Side wall of a cover over a position encoder at the top of a mast, 300 a year. A flat face, 1.5 thick, will close its outer end.
- It fits over a steel plate 10 thick, which lies against the mast: a 172 square with its corners cut off by 30 and rounded by 16.
- The plate has an M4 thread in its top edge and one in its bottom edge, both 14 from the plate's centreline and at mid-thickness.
- Measured from the mast's side, the encoder ends at 68; the finished cover, face included, may reach 90.
- Loads are only knocks and handling. It comes off for service and is in plain view.

The wall only keeps dust and knocks off the encoder, so thin sheet will do: DC01, 1.5 thick, which bends cleanly and takes paint well. A drawn cap would need press tools that 300 a year don't repay. I cut a strip by laser and form it round the eight bends.

The inside follows the plate with 0.3 of clearance, enough for paint and bending error, and its bends have radius 16.3 to match the plate's corners. The ends meet in the middle of one flat side, where the seam is easy to weld and to dress.

The strip is 78 wide. It starts 0.5 off the mast, so it doesn't scrape the paint, and ends at 78.5. With the face on, the cover reaches 80 from the mast and leaves 10.5 inside, beyond the encoder. Two 4.5 holes, top and bottom, meet the M4 threads in the plate's edges, so two screws free the whole cover and none show on its face.

CAD program (build123d, mm):

```python
"""Head cover rim."""

from math import acos, pi, sin, tan
from build123d import *

cover_t = 1.5
clear = {3: 3.4, 4: 4.5, 5: 5.5, 6: 6.6, 8: 9, 10: 11, 12: 13}  # ISO 273 clearance holes
head_t = 10
mast_half = 70
head_size = 172
head_corner = 30
head_r = 16
head_cover_y = -150
X, Y, Z = Vector(1, 0, 0), Vector(0, 1, 0), Vector(0, 0, 1)
CUT = Mode.SUBTRACT
both = (-1, 1)


def at(point, way=Z, x_dir=None):
    """A place whose z points along way."""
    return Location(Plane(point, x_dir=x_dir or (Y if abs(Vector(way).X) > 0.9 else X - way * way.X), z_dir=way))


def outline(points, mode=Mode.ADD):
    """A face in the open sketch through (x, y) or (x, y, corner radius)."""
    corners = []
    for k, point in enumerate(points):
        here, r = Vector(point[:2]), point[2] if len(point) > 2 else 0
        a, b = ((Vector(points[(k + n) % len(points)][:2]) - here).normalized() for n in both)
        half = acos(max(-1, min(1, a.dot(b)))) / 2
        corners.append([here + a * (r / tan(half)), here + (a + b).normalized() * (r / sin(half) - r), here + b * (r / tan(half))] if r else [here])
    with BuildLine() as rim:
        for corner, following in zip(corners, corners[1:] + corners[:1]):
            if len(corner) == 3:
                ThreePointArc(*corner)
            if (following[0] - corner[-1]).length > 1e-6:
                Line(corner[-1], following[0])
    make_face(rim.edges(), mode=mode)


def rods(d, points, way, length, mode=Mode.ADD):
    with Locations(*[at(point, way) for point in points]):
        Cylinder(d / 2, length, align=(Align.CENTER, Align.CENTER, Align.MIN), mode=mode)


def bores(d, points, way, depth):
    rods(d, points, way, depth, CUT)


def folded(plane, path, t, r, start, end):
    """Sheet bent along path, which is its right-hand face; r inside the bends unless a point has its own. Runs from start to end along the plane's normal."""
    line = [Vector(p[:2]) for p in path]
    ways = [(b - a).normalized() for a, b in zip(line, line[1:])]
    right, left = [], []
    for k, here in enumerate(line):
        a, b = ways[max(k - 1, 0)], ways[min(k, len(ways) - 1)]
        other, turn, inside = here + Z.cross(a + b) * (t / (1 + a.dot(b))), a.cross(b).Z, path[k][2] if len(path[k]) > 2 else r
        right.append((here.X, here.Y, 0 if abs(turn) < 1e-9 else inside + t * (turn > 0)))
        left.append((other.X, other.Y, 0 if abs(turn) < 1e-9 else inside + t * (turn < 0)))
    with BuildSketch(plane.offset(start)) as section:
        outline(right + left[::-1])
    extrude(section.sketch, end - start)


def head_corners(grow=0):
    """The mast head's bevelled square, anticlockwise from its +x side."""
    a = head_size / 2 + grow
    b = head_size / 2 - head_corner + grow * tan(pi / 8)
    return [(a, b), (b, a), (-b, a), (-a, b), (-a, -b), (-b, -a), (b, -a), (a, -b)]


half = head_size / 2 + 0.3 + cover_t
depth = -head_cover_y - mast_half - cover_t
with BuildPart() as p:
    folded(Plane.XY, [(half, 0.1), *head_corners(0.3 + cover_t), (half, -0.1)], cover_t, head_r + 0.3, 0.5, depth)
    for s in both:
        bores(clear[4], [(14, s * half, head_t / 2)], Y * -s, cover_t)

result = p.part
```
